The reduction gears of a small shredder turn on fixed pins between two steel plates. One pin design serves all three gear axes.

Datum: the first plate's outer face; distances run toward the second plate.
- First plate: 2 mm thick, 6.00 mm hole. A plastic part lies 0.1 mm behind it, so nothing may stand out there.
- Second plate: inner face at 24.8 mm, 2 mm thick, 6.00 mm hole. It is fitted last, over all the pins.
- Gears: 6.00 mm bores, greased, up to 1500 rpm. They occupy 6.0 to 24.6 mm and must not rub on the first plate.
- Heaviest load: 1.0 kN across the pin, spread from 6.0 to 17.5 mm; 2.0 kN in a jam.
- Three in each machine: 300,000 a year.

A pin held only in a 2 mm plate would have to resist about 12 N m there, and would tear its hole oval. So it spans both plates.

As a beam on 26.8 mm, with 1.0 kN spread over 11.5 mm, it bends with 5.3 N m. On 5.92 mm diameter that is 260 MPa, and 520 MPa in a jam. Mild steel would yield, and the gears would wear it. I use case-hardening steel 16MnCr5: cold headed, hardened and ground.

The first end is 6.03 mm for a press fit and stops flush with the plate's back. The shank has 0.08 mm of play in the gears and in the second plate, so that plate drops on easily. The pin passes it by 1 mm.

A 9 mm collar, 5.8 mm long, stops the pressing at the right depth and keeps the gears off the plate. The ends and the collar's edges are rounded by 0.3 mm.

CAD program (CadQuery, mm):

```python
"""Gear pin. Pressed into the first plate up to its collar; the second plate carries its other end."""

import cadquery as cq

PLATE_X = 113
PLATE_T = 2
GEAR_X = 121
GEAR_L = 18.6
END_PLAY = 0.2
PIN_BORE, PIN_D, PIN_TIGHT, PIN_COLLAR, PIN_OUT = 6, 5.92, 0.03, 9, 1
PIN_COLLAR_L = GEAR_X - END_PLAY - PLATE_X - PLATE_T
PILLAR_L = PIN_COLLAR_L + GEAR_L + 2 * END_PLAY

top = PILLAR_L + PLATE_T + PIN_OUT
pin = (
    cq.Workplane("XY")
    .circle(PIN_COLLAR / 2)
    .extrude(PIN_COLLAR_L)
    .edges("%CIRCLE")
    .fillet(0.3)
    .faces("<Z")
    .workplane()
    .circle((PIN_BORE + PIN_TIGHT) / 2)
    .extrude(PLATE_T)
    .faces(">Z")
    .workplane()
    .circle(PIN_D / 2)
    .extrude(top - PIN_COLLAR_L)
    .faces("<Z or >Z")
    .edges()
    .fillet(0.3)
)

result = pin
```
